To free a pump's slide from its screw, a finger pushes two of these together, and they push a sprung nut inside the slide. Take the slide's front face as zero: the nut's face, with an M3 tapped hole 5.8 mm deep, waits 18 mm behind it, and each button reaches it through a 4 mm hole, the two holes being 18 mm apart. The nut must move 3 mm and no more, because its pocket ends at 4 mm, and the springs push back with up to 15 N in all. Hands wet with ethanol touch it daily; 3,000 a year.

The button has to join the nut, guide itself and end the stroke. One turned piece does all three. I choose 303 stainless, which cuts freely and stands ethanol.

The stem is 3.8 mm across, for 0.2 mm of play in its hole. It is 21 mm long from shoulder to head: 18 mm to the nut plus the 3 mm stroke. So the head meets the slide's front just as the nut is open, and the nut never hits its pocket.

A tip 5 mm long with an M3 thread screws into the nut until the shoulder seats; a relief behind the thread lets it seat fully. Thread locker keeps it there.

The head is 12 mm across and 4 mm thick, which leaves 6 mm between the two heads, close enough for one thumb to press both. A 0.8 mm chamfer takes the edge off its face.

CAD program (FreeCAD, mm):

```python
"""Release button. Two of them together push the nut back inside the slide.
PUSHER_FRONT (the slide's front face) and NUT_Y (the nut's front and back) are measured from 2 mm ahead of that front face."""

import FreeCAD as App
import Part
from FreeCAD import Vector

PUSHER_FRONT = 2
BUTTON_D = 12
BUTTON_H = 4
STEM_D = 4
STEM_TIP = 5
NUT_Y = (20, 40.5)
RELEASE = 3
STEM_L = NUT_Y[0] - PUSHER_FRONT + RELEASE


def turned(*profile):
    """A round body about z, from its (radius, z) outline."""
    points = [Vector(r, 0, z) for r, z in profile]
    face = Part.Face(Part.makePolygon(points + points[:1]))
    return face.revolve(Vector(0, 0, 0), Vector(0, 0, 1), 360)


def button_profile():
    """From the thread's tip to the head's face; z = 0 at the shoulder."""
    stem, head, face = (STEM_D - 0.2) / 2, BUTTON_D / 2, -STEM_L - BUTTON_H
    return [(1.1, STEM_TIP), (1.5, STEM_TIP - 0.4), (1.5, 1.1), (1.15, 1.1), (1.15, 0), (stem, 0), (stem, -STEM_L),
            (head - 0.4, -STEM_L), (head, -STEM_L - 0.4), (head, face + 0.8), (head - 0.8, face)]


result = turned((0, STEM_TIP), *button_profile(), (0, -STEM_L - BUTTON_H))
Part.show(result)
```
